Lower casing of a small turbo pump, 500 a year. Datum: centre of the underside, z up, 0° at the outlet.

- Below: a deck, four M5 on a 76 mm circle, first at 21.5°; a 66 mm lid with a 40 mm spigot, four M4 on 54, first at 45°.
- Inside: motor stator, 40.05 mm across, z 20 to 42; bearing 19 x 6 at z 69, floating in a 19 x 1.5 O-ring.
- Above: stators from z 78; a 71 mm sleeve round their foot from z 70; a 75 mm bore envelope from z 64.5, held from below by six M4 x 40 screws on an 82 mm circle, first at 36.5°. Sleeve and envelope seal on 2 mm O-rings.
- The lowest disc, 64 mm across in a 68 mm bore, throws the gas off its rim.
- Sides: M16x1 outlet fitting at z 37.5; sealed socket at -45°, z 50, 14 mm hole, four M3 on a 19.8 mm square.

Vacuum inside, fan air outside. A seized rotor twists it with up to 460 N·m.

Motor and bearing must share one axis, so I turn the body from 6061-T6 and bore both seats in one chucking. Aluminium also carries the motor's heat out to the fan's air, and sixteen flutes 3 mm deep add surface.

The stator is 0.05 mm tight in its 40 mm bore and goes in with the body warm. The bearing's seat is 19.1 mm, with a 21.3 mm groove that squeezes the O-ring by 23%, so the bearing floats.

A channel in the top face reaches out to 34 mm radius, past the disc's 32 mm rim, and catches the gas there. An 8 mm hole leads it down to the outlet.

Milled flats 43 mm from the axis give the outlet and socket a plane to seal on. The envelope's screws sit in 7.5 mm counterbores up to z 31.5, so that they reach 7 mm into the envelope. They lie between flats and flutes; a seizure puts 460/(6 x 0.041) = 1.9 kN on each.

The model, in FreeCAD:

```python
"""Turbo body."""

import FreeCAD as App
import Part
from FreeCAD import Vector
from math import sqrt

PITCH = {3: 0.5, 4: 0.7, 5: 0.8, 6: 1, 8: 1.25}
CLEAR = {3: 3.4, 4: 4.5, 5: 5.5, 6: 6.6, 8: 9}
SQUEEZED = 0.75  # depth of an O-ring's seat, in cords
FINE, STUB = 1, 7  # pitch and length of the fittings' threads
BODY_D = 91.5
BODY_H = 64.5
BODY_TOP = 78
FLAT = 43
OUTLET_Z = 37.5
SOCKET_Z = 50
SOCKET_ANGLE = -45
FLATS = (0, SOCKET_ANGLE, 180)
FLUTE_W, FLUTE_DEPTH = 2.5, 3
FLUTES = {side: (-30, -25, -14, -10, -6, -2, 12, 16) for side in (-90, 90)}  # offsets on each side
STACK_D = 75
NEST_D = 71
CHANNEL_R, CHANNEL_W, CHANNEL_DEPTH = 29, 10, 3
MOTOR_BORE = 40
LID_D = 66
LID_T = 5
SPINDLE_BEARINGS = (10, 69)
MOTOR_Z = (20, 42)
MOTOR_ROOM = 62
SPINDLE_SEAT = 19.1
LAND_TOP, SCREW_SEAT = 70, 31.5
BODY_GROOVES = (STACK_D - 4 * SQUEEZED, 66, 68.7), (NEST_D - 4 * SQUEEZED, 70.8, 73.5)  # diameter, from, to


def pos(x, y, z=0):
    return App.Placement(Vector(x, y, z), App.Rotation())


def rot(axis, angle):
    return App.Placement(Vector(0, 0, 0), App.Rotation(axis, angle))


def radial(angle, r, z):
    return rot(Vector(0, 0, 1), angle) * pos(r, 0, z) * rot(Vector(0, 1, 0), 90)


def around(d, count, start=0, z=0):
    return [rot(Vector(0, 0, 1), start + 360 / count * k) * pos(d / 2, 0, z) for k in range(count)]


def corners(dx, dy):
    return [pos(i * dx / 2, j * dy / 2) for i in (-1, 1) for j in (-1, 1)]


FLIP = rot(Vector(1, 0, 0), 180)
TURBO_BOLTS, LID_SCREWS = [p * FLIP for p in around(76, 4, 21.5)], [p * FLIP for p in around(54, 4, 45, LID_T)]
ENVELOPE_SCREWS = [p * FLIP for p in around(82, 6, 36.5, SCREW_SEAT)]  # they lie between flats and flutes, and hold a rotor crash
OUTLET = radial(0, FLAT, OUTLET_Z)
SOCKET = radial(SOCKET_ANGLE, FLAT, SOCKET_Z)
SOCKET_HOLES = corners(19.8, 19.8)


def placed(shapes, places):
    """Copies of all the shapes at each of the places."""
    return [shape.transformed(place.toMatrix()) for place in places for shape in shapes]


def bore(d, z0, z1):
    return Part.makeCylinder(d / 2, z1 - z0, Vector(0, 0, z0))


def turned(*points):
    """Revolves a half section given as (diameter, z)."""
    half = [Vector(d / 2, 0, z) for d, z in points]
    face = Part.Face(Part.makePolygon(half + half[:1]))
    return face.revolve(Vector(0, 0, 0), Vector(0, 0, 1), 360)


def groove(d, z0, z1, outside=100):
    return turned((d, z0), (outside, z0), (outside, z1), (d, z1))


def tapped(d, depth):
    return [bore(d, -depth, 0), bore(round(d - PITCH[d], 1), -depth - 3 * PITCH[d], 0)]


def ring_seat(d, cord):
    """Diameter and depth of the recess for a face O-ring round a hole."""
    return d + 2 * cord + 1.2, SQUEEZED * cord


def port(d, depth, cord=2):
    """Fine-threaded port with its O-ring seat."""
    seat, deep = ring_seat(d, cord)
    return [bore(seat, -deep, 0), bore(d, -STUB - 1.5, 0), bore(d - FINE, -depth, 0)]


def flute():
    """Slot with a round upper end, its floor at z = 0."""
    x, r = BODY_H / 2, FLUTE_W / 2
    end = Part.Arc(Vector(-x, r, 0), Vector(-x - r, 0, 0), Vector(-x, -r, 0)).toShape()
    sides = Part.makePolygon([Vector(-x, -r, 0), Vector(x, -r, 0), Vector(x, r, 0), Vector(-x, r, 0)])
    return Part.Face(Part.Wire([end] + sides.Edges)).extrude(Vector(0, 0, 10))


def flute_floor(across):
    return sqrt(BODY_D ** 2 / 4 - across ** 2) - FLUTE_DEPTH


def damper_groove(bearing_z):
    return 21.3, bearing_z + 2, bearing_z + 4


land, pilot = STACK_D - 0.05, NEST_D - 0.08
body = turned((0, 0), (BODY_D - 1, 0), (BODY_D, 0.5), (BODY_D, BODY_H - 0.5), (BODY_D - 1, BODY_H), (land, BODY_H),
              (land, LAND_TOP), (pilot, LAND_TOP), (pilot, BODY_TOP), (0, BODY_TOP))

cuts = [groove(*seat) for seat in BODY_GROOVES]
cuts += [
    bore(LID_D + 0.4, 0, LID_T),
    turned((0, LID_T), (MOTOR_BORE + 1, LID_T), (MOTOR_BORE, LID_T + 1), (MOTOR_BORE, MOTOR_Z[1]), (0, MOTOR_Z[1])),
    bore(36, 0, MOTOR_ROOM),
    bore(SPINDLE_SEAT, 0, SPINDLE_BEARINGS[1] + 6),
    bore(*damper_groove(SPINDLE_BEARINGS[1])),
    bore(15, 0, BODY_TOP),
]
flat = Part.makeBox(BODY_H, 40, 5, Vector(-BODY_H / 2, -20, 0))
cuts += placed([flat], [radial(angle, FLAT, BODY_H / 2) for angle in FLATS])
for side, offsets in FLUTES.items():
    cuts += placed([flute()], [radial(side, flute_floor(u), BODY_H / 2 - 3) * pos(0, u) for u in offsets])
cuts.append(groove(2 * CHANNEL_R - CHANNEL_W, BODY_TOP - CHANNEL_DEPTH, BODY_TOP, 2 * CHANNEL_R + CHANNEL_W))  # collects the gas for the outlet
cuts += placed([bore(8, OUTLET_Z - 4, BODY_TOP)], [pos(CHANNEL_R, 0)])
cuts += placed(port(16, 15), [OUTLET])
seat, deep = ring_seat(14, 2)
cuts += placed([bore(seat, -deep, 0), bore(14, -30, 0)], [SOCKET])
cuts += placed(tapped(3, 7), [SOCKET * hole for hole in SOCKET_HOLES])
cuts += placed(tapped(5, 10), TURBO_BOLTS)
cuts += placed(tapped(4, 9), LID_SCREWS)
cuts += placed([bore(7.5, 0, SCREW_SEAT), bore(CLEAR[4], SCREW_SEAT - BODY_H, 0)], ENVELOPE_SCREWS)

for tool in cuts:
    body = body.cut(tool)

result = body.removeSplitter()
Part.show(result)
```
